- Upright middle shaft of a two-stage worm reducer: a bronze wheel drives it, and its own worm drives a second one.
- Datum: height of the second wheel's axis; z upward, in mm.
- Driven wheel: bore 10, from z 19 to 37, with a hole for a 3 mm cross pin at 32. It is fitted from above.
- Second wheel: bronze, 23 teeth, module 1.25, axis 23.2 mm away, for a right-handed single-start worm of 17.5 mm pitch diameter.
- Ball bearings, bore 8, 7 wide: from z -24 and from 44.7. The upper one lifts off with the lid.
- Room: z -25 to 52.
- 120 rpm; thrust up to 370 N either way. The second wheel must not be able to turn the shaft.
- Runs in semi-fluid grease.
- 1,000 needed a year.

A worm slides on its wheel all the time, so it needs a hard, smooth flank over a tough core. That points to 16MnCr5, case-hardened 0.4 mm deep.

Worm and shaft are one piece. A separate worm would need a bore and a pin under a root diameter of only 14.4 mm. The thread is 22 mm long and 20 mm across, and its lead angle is asin(1.25 / 17.5) = 4.1 degrees. Friction in a greased steel and bronze pair at this low speed should hold that against running back.

Above the worm a 13 mm shoulder carries the driven wheel at z = 19. Its 10 mm seat and the 8 mm journal step down from there, so wheel and bearing both go on from above. A 3 mm hole at z = 32 takes the pin.

The upper bearing's shoulder is narrow, so its chamfer at z = 44.5 is only 0.2 mm, which gives a flat 9.6 mm across. The rounded corner of the bearing's inner ring can reach 9.2 mm. The 0.5 mm chamfer of the other edges would leave a flat only 9.0 mm across, 0.2 mm short of that, and upward thrust might bear on an edge.

The thread is chased in the same chucking as the shaft beside it, so they run true. After hardening, the journals are ground to 7.99 mm, a push fit that lets the lid lift off.

CAD program (CadQuery, mm):

```python
"""Worm shaft."""

import math
import cadquery as cq

SEAT_TIGHT = 0.01  # a ball bearing's usual interference; on this shaft it is taken off the journals, as clearance


def steps(start, *lands, edge=0.5):
    """Outline (diameter, z) of a stepped shaft from its lands (diameter, end); lands that stand higher get a chamfer. A third number in a land is its own chamfer at its end."""
    outline, z = [], start
    for k, (d, end, *own) in enumerate(lands):
        before = lands[k - 1][0] if k else 0
        after = lands[k + 1][0] if k + 1 < len(lands) else 0
        first, last = (max(d - other, 0) / 2 if other > d - 2 * edge - 0.8 else edge for other in (before, after))  # a low step is all chamfer
        last = own[0] if own else last
        outline += [(round(d - 2 * first, 6), z), (round(d, 6), z + first), (round(d, 6), end - last), (round(d - 2 * last, 6), end)]
        z = end
    return list(dict.fromkeys(outline))


BACKLASH = 0.1
SLOW_M = 1.25
SLOW_WORM_D = 17.5
SLOW_HELIX = math.degrees(math.asin(SLOW_M / SLOW_WORM_D))
SLOW_LEAD = math.pi * SLOW_M / math.cos(math.radians(SLOW_HELIX))
MOTOR_Z = 23
CASE_TOP, CASE_FLOOR = 44, -17
GASKET_T = 0.5
LID_Z = CASE_TOP + GASKET_T
WORM_HALF = 11
FAST_FACE = (MOTOR_Z - 4, MOTOR_Z + 4)
WORM_PIN_Z = 32
WORM_JOURNAL = 8 - SEAT_TIGHT  # a push fit, so that lid and shaft lift out
SHOULDER_EDGE = 0.2  # small, so that the upper bearing's inner ring finds a flat beyond its rounded corner
WORM_SHAFT = steps(CASE_FLOOR - 7, (WORM_JOURNAL, CASE_FLOOR), (12, -WORM_HALF), (SLOW_WORM_D + 2 * SLOW_M, WORM_HALF), (13, FAST_FACE[0]), (10 - 0.02, LID_Z, SHOULDER_EDGE), (WORM_JOURNAL, LID_Z + 7))


def turn(profile):
    """Revolves an outline (diameter, z) about the z axis."""
    points = [(0, profile[0][1])] + [(d / 2, z) for d, z in profile] + [(0, profile[-1][1])]
    return cq.Workplane("XZ").polyline(points).close().revolve(360, (0, 0, 0), (0, 1, 0))


def worm_gap(module, lead):
    """Width at the root of a worm's groove."""
    return lead / 2 + BACKLASH / 2 - 2.5 * module * math.tan(math.radians(20))


def chase_worm(body, module, pitch_d, lead):
    """A right-handed single-start worm; its groove crosses +x at z = 0."""
    root_r, height = pitch_d / 2 - 1.25 * module, 2.4 * module
    narrow = worm_gap(module, lead) / 2
    wide = narrow + height * math.tan(math.radians(20))
    helix = cq.Wire.makeHelix(lead, lead, pitch_d / 2)
    one_turn = (
        cq.Workplane("XZ")
        .polyline([(root_r, -narrow), (root_r + height, -wide), (root_r + height, wide), (root_r, narrow)])
        .close()
        .sweep(cq.Workplane(obj=helix), isFrenet=True)
    )
    reach = math.ceil(WORM_HALF / lead + 0.5)
    for k in range(-reach, reach):
        body = body.cut(one_turn.translate((0, 0, k * lead)), clean=False)
    return body


pin_hole = cq.Workplane("XZ", origin=(0, 0, WORM_PIN_Z)).circle(3 / 2).extrude(10, both=True)
shaft = turn(WORM_SHAFT).cut(pin_hole)
result = chase_worm(shaft, SLOW_M, SLOW_WORM_D, SLOW_LEAD)
```
